- Connects a single-wheel fork to its bearings and steering gear.
- Datum: top face of the fork, heights upward.
- Fork plate: 6 mm thick, 16.1 mm centre hole, four 6.6 mm holes on a 38 mm circle.
- Two bearings, 20 x 42 x 12 mm with inner rings 27 mm across, at heights 14 to 26 and 82 to 94; a spacer lies between them.
- Above them a 1 mm shim, then a gear from 95 to 114 with a 20 mm bore and a keyway for a 6 mm key. A washer and an M6 screw clamp the stack.
- Steering torque: 14 N m at peak.
- Worst side load: 120 N at the floor, 226 mm below the datum.
- One is needed a year, for dusty air with ammonia.

The bending is greatest at the lower bearing: 120 N x 246 mm = 29.5 N m. On 20 mm that is 38 MPa, easy for C45, so the bearings set the diameter and not the strength.

A flange 50 mm across and 10 mm thick spreads this moment over the fork plate and takes four M6 threads. A 16 mm pilot centres it. Above the flange a 26 mm shoulder carries the lower bearing by its inner ring only.

The shaft stops at 113.5 mm, 0.5 mm below the gear's top face, so the end washer presses on the gear and clamps the whole stack.

A key 16 mm long bears over about 10 x 2.5 mm in the gear. At 14 N m that is 1,400 N and 56 MPa.

The shaft is turned from both ends and zinc-plated, with the seats masked to keep their size.

The part in CadQuery (millimetres):

```python
"""Steering shaft. z runs up from the floor; the fork's top face, the brief's datum, lies at z = 226."""

import cadquery as cq

UP = (0, 0, 1)
LEFT = (0, 1, 0)
PITCH = {3: 0.5, 4: 0.7, 5: 0.8, 6: 1.0, 8: 1.25, 10: 1.5}
FORK_Z = 226
FORK_PCD = 38
FORK_PILOT = 16
DECK_Z = 320
COLUMN_Z = 240
STEER_D = 20
STEER_SHIM_T = 1
GEAR_HUB_L = 11
GEAR_W = 8
STEER_KEY = (330.5, 6, 16, 3.5)
SHAFT_THREAD = 14

GEAR_Z = DECK_Z + STEER_SHIM_T + GEAR_HUB_L


def turned(*profile):
    """Revolves (radius, z) points about z."""
    return cq.Workplane("XZ").polyline(profile).close().revolve(360, (0, 0, 0), (0, 1, 0))


def tapped(z, size, depth):
    """Blind threads, drilled three pitches deeper."""
    drill = size - PITCH[size]
    drill_z = z - depth - 3 * PITCH[size]
    return turned((0, z), (size / 2, z), (size / 2, z - depth), (drill / 2, z - depth),
                  (drill / 2, drill_z), (0, drill_z - 0.3 * drill))


def keyway(key, shaft_d):
    z, width, length, depth = key
    seat = cq.Plane(origin=(0, shaft_d / 2 - depth, z), xDir=UP, normal=LEFT)
    return cq.Workplane(seat).slot2D(length, width).extrude(depth)


SHAFT_TOP = GEAR_Z + GEAR_W - 0.5
STEER_SHAFT_PROFILE = [(FORK_PILOT / 2 - 0.5, FORK_Z - 4), (FORK_PILOT / 2, FORK_Z - 3.5), (FORK_PILOT / 2, FORK_Z), (24.5, FORK_Z), (25, FORK_Z + 0.5),
                       (25, FORK_Z + 9.5), (24.5, FORK_Z + 10), (13, FORK_Z + 10), (13, COLUMN_Z), (STEER_D / 2 - 0.01, COLUMN_Z),
                       (STEER_D / 2 - 0.01, SHAFT_TOP - 0.5), (STEER_D / 2 - 0.5, SHAFT_TOP)]


def make_steering_shaft():
    fork_holes = (
        cq.Workplane("XY", origin=(0, 0, FORK_Z))
        .polarArray(FORK_PCD / 2, 45, 360, 4)
        .circle(6 / 2)
        .extrude(10)
    )
    return (
        turned((0, STEER_SHAFT_PROFILE[0][1]), *STEER_SHAFT_PROFILE, (0, SHAFT_TOP))
        .cut(tapped(SHAFT_TOP, 6, SHAFT_THREAD))
        .cut(fork_holes)
        .cut(keyway(STEER_KEY, STEER_D))
    )


result = make_steering_shaft()
```
